- A collar on the limit rod of a tensile tester. The moving arm's striker meets its end face and pushes the rod, which trips a switch.
- Three per machine, 900 a year: two are moved by hand and one stays fixed below them as an end stop.
- Rod: 8 mm, hardened and ground; all positions are from its axis.
- Striker: flat plate with an 11 mm hole round the rod.
- Clamping: the movable ones take a knurled M4 thumb screw with a 16 mm head, the fixed one an M4 set screw 5 mm long. Neither the head nor the set screw may catch the striker or the next collar.
- The column's side is 16 mm from the axis.
- Load: about 30 N along the rod, from its springs. Assume 0.3 N m of hand torque.
- Indoors, handled daily.

At 900 a year, one collar that serves both as movable and as fixed stop saves a second part. It is turned from free-cutting bar, which leaves the end faces square to the bore, then cross-tapped and blackened.

- **Bore:** 8.1 mm slides on the rod without rocking much.
- **Diameter:** 20 mm overlaps the striker's 11 mm hole by 4.5 mm all round and stays 6 mm off the column. The wall gives the M4 thread nearly 6 mm, and the 5 mm set screw ends 1 mm below the surface.
- **Height:** 16 mm, equal to the thumb screw's head. With the thread at mid-height the head never stands past an end face, so striker and neighbouring collar meet flat steel.
- **Grip:** 0.3 N m presses the screw with about 0.3 / (0.2 × 0.004) = 375 N. With friction of 0.15 on both sides of the rod it holds some 110 N against the 30 N needed. This is an estimate, to be tested.

The model, in CadQuery:

```python
"""Limit stop."""

import cadquery as cq

COLLAR_D = 20
COLLAR_H = 16
COLLAR_BORE = 8.1

stop = (
    cq.Workplane("XY")
    .circle(COLLAR_D / 2)
    .extrude(COLLAR_H)
    .faces("<Z or >Z")
    .edges()
    .chamfer(0.5)
    .faces(">Z")
    .workplane()
    .hole(COLLAR_BORE)
)

screw_hole = (
    cq.Workplane("YZ", origin=(0, 0, COLLAR_H / 2))
    .circle(4 / 2)
    .extrude(COLLAR_D)
)

result = stop.cut(screw_hole)
```
